- Input shaft of the reducer that bends a robot's wrist, driven by a toothed belt.
- Datum: the shaft's inner end, z = 0.
- Ball bearings: 6 × 13 × 5 mm at z = 0 to 5, and 8 × 16 × 5 at z = 24.5 to 29.5. Their inner rings are the tight ones.
- Wave generator at z = 9 to 23: bore 8 mm with a flat 3.5 mm from the axis. The shaft must hold it endways.
- Lip seal for 8 mm at z = 31 to 35, grease inside, belt outside.
- Pulley at z = 36 to 52.5: bore 8 mm, keyway for a 3 × 3 × 10 key.
- Belt load 64 N at z = 41.25; peak torque 1.43 Nm; up to 2900 rpm, both ways.
- 400 a year.

The bores set the diameters, so the work is in the shoulders and fits. A 10 mm collar, 1.5 mm wide, lies between generator and larger bearing and locates both. On its other side the generator is held by a retaining washer, in a groove turned down to 6 mm. An 18 mm long flat drives it.

Both bearing seats are 0.006 mm over size for a light press. Beyond the larger one the shaft drops to 7.99 mm, so that bearing slides along the end and grips only on its seat. The pulley goes on the same end, driven by a key in a seat 1.8 mm deep.

The belt overhangs the larger bearing. At the seat's edge 64 N × 11.75 mm gives 15 MPa in bending, so C45 is ample. It is turned with grinding stock, the seal's track is hardened against wear, and seats and track are ground.

CAD program (FreeCAD, mm):

```python
"""Bend shaft."""

import FreeCAD as App
import Part
from FreeCAD import Vector

STOCK = 2.5
LIGHT_GRIP = 0.006
EASE = 0.01
O, X, Z = Vector(0, 0, 0), Vector(1, 0, 0), Vector(0, 0, 1)


def spun(profile):
    """A solid of revolution from corners (diameter, height) or (diameter, height, chamfer)."""
    corners, points = [Vector(p[0] / 2, 0, p[1]) for p in profile], []
    for k, p in enumerate(corners):
        chamfer = profile[k][2] if len(profile[k]) > 2 else 0
        if chamfer:
            for n in (k - 1, k + 1):
                along = corners[n % len(corners)] - p
                points.append(p + along * (chamfer / along.Length))
        else:
            points.append(p)
    return Part.Face(Part.makePolygon(points + points[:1])).revolve(O, Z, 360)


def upright_slot(length, width, x, level, height):
    """A slot along z, centred on a level, drawn from x outward."""
    r, low, high = width / 2, level - (length - width) / 2, level + (length - width) / 2
    a, b = Vector(x, -r, low), Vector(x, r, low)
    c, d = Vector(x, r, high), Vector(x, -r, high)
    outline = Part.Wire([
        Part.Arc(a, Vector(x, 0, low - r), b).toShape(),
        Part.LineSegment(b, c).toShape(),
        Part.Arc(c, Vector(x, 0, high + r), d).toShape(),
        Part.LineSegment(d, a).toShape(),
    ])
    return Part.Face(outline).extrude(X * height)


B686 = (6, 13, 5)
B688 = (8, 16, 5)
BEND_UNIT_SEAT = 36
BEND_UNIT_WIDTH = 12
TILT_HUB_HALF = 28
KEY_DEPTH = {3: (1.8, 1.4), 5: (3, 2.3), 6: (3.5, 2.8), 8: (4, 3.3)}  # DIN 6885: in the shaft, in the hub
WRIST_SHAFT, FLAT_LEVEL = 8, 3.5  # the flat drives the wave generator
WRIST_KEY, WRIST_KEY_LENGTH = 3, 10  # JIS B 1301; the key drives the pulley, and a set screw a quarter turn from it only keeps the hub in its place
JOURNAL_688 = B688[0] + LIGHT_GRIP
SHAFT_END = WRIST_SHAFT - EASE
TRACK_LEVEL = 57
TRACK_WIDTH = 10.5
PULLEY_FLANGE = 1
PULLEY_HUB_LENGTH = 5
PULLEY_COLLAR = PULLEY_HUB_LENGTH + PULLEY_FLANGE
PULLEY_LENGTH, PULLEY_TOP = PULLEY_COLLAR + TRACK_WIDTH, TRACK_LEVEL + TRACK_WIDTH + PULLEY_COLLAR
BEND_CAP_SEAT = BEND_UNIT_SEAT + BEND_UNIT_WIDTH
BEND_SHAFT_FOOT = TILT_HUB_HALF - 2 - B686[2]
BEND_CAP_LOW = -2.5
BEND_GENERATOR = (4, 18)  # its ends, from BEND_CAP_SEAT toward the shaft's inner end; it is held between the shaft's collar and a retaining washer
E_CLIP = (6, 12, 0.7)  # DIN 6799: groove, outside, thickness
BEND_COLLAR = (BEND_CAP_SEAT - BEND_GENERATOR[0] - BEND_SHAFT_FOOT, BEND_CAP_SEAT + BEND_CAP_LOW - BEND_SHAFT_FOOT)
BEND_GROOVE = (E_CLIP[0], BEND_CAP_SEAT - BEND_GENERATOR[1] - BEND_SHAFT_FOOT - (E_CLIP[2] + 0.05) / 2, E_CLIP[2] + 0.05)  # diameter, height of its middle, width
BEND_SHAFT_LENGTH = PULLEY_TOP - BEND_SHAFT_FOOT
BEND_SHAFT = [(0, 0), (B686[0] + LIGHT_GRIP, 0, 0.3), (B686[0] + LIGHT_GRIP, B686[2]), (WRIST_SHAFT, B686[2], 0.3), (WRIST_SHAFT, BEND_COLLAR[0]), (10, BEND_COLLAR[0]), (10, BEND_COLLAR[1]), (JOURNAL_688, BEND_COLLAR[1]),
              (JOURNAL_688, BEND_COLLAR[1] + B688[2]), (SHAFT_END, BEND_COLLAR[1] + B688[2] + 1), (SHAFT_END, BEND_SHAFT_LENGTH, 0.3), (0, BEND_SHAFT_LENGTH)]
BEND_SHAFT_FLATS, BEND_SHAFT_KEYS = [(B686[2], BEND_COLLAR[0])], [BEND_SHAFT_LENGTH - PULLEY_LENGTH / 2]


def groove_ring(d, level, width):
    return spun([(d, level - width / 2), (2 * d, level - width / 2), (2 * d, level + width / 2), (d, level + width / 2)])


KEYSEAT_FLOOR = WRIST_SHAFT / 2 - KEY_DEPTH[WRIST_KEY][0]

shaft = spun(BEND_SHAFT)
shaft = shaft.cut(groove_ring(*BEND_GROOVE))
for level in BEND_SHAFT_KEYS:
    shaft = shaft.cut(upright_slot(WRIST_KEY_LENGTH, WRIST_KEY, KEYSEAT_FLOOR, level, 2 * STOCK))
for low, high in BEND_SHAFT_FLATS:
    shaft = shaft.cut(Part.makeBox(1, 10, high - low, Vector(FLAT_LEVEL, -5, low)))

result = shaft.removeSplitter()
Part.show(result)
```
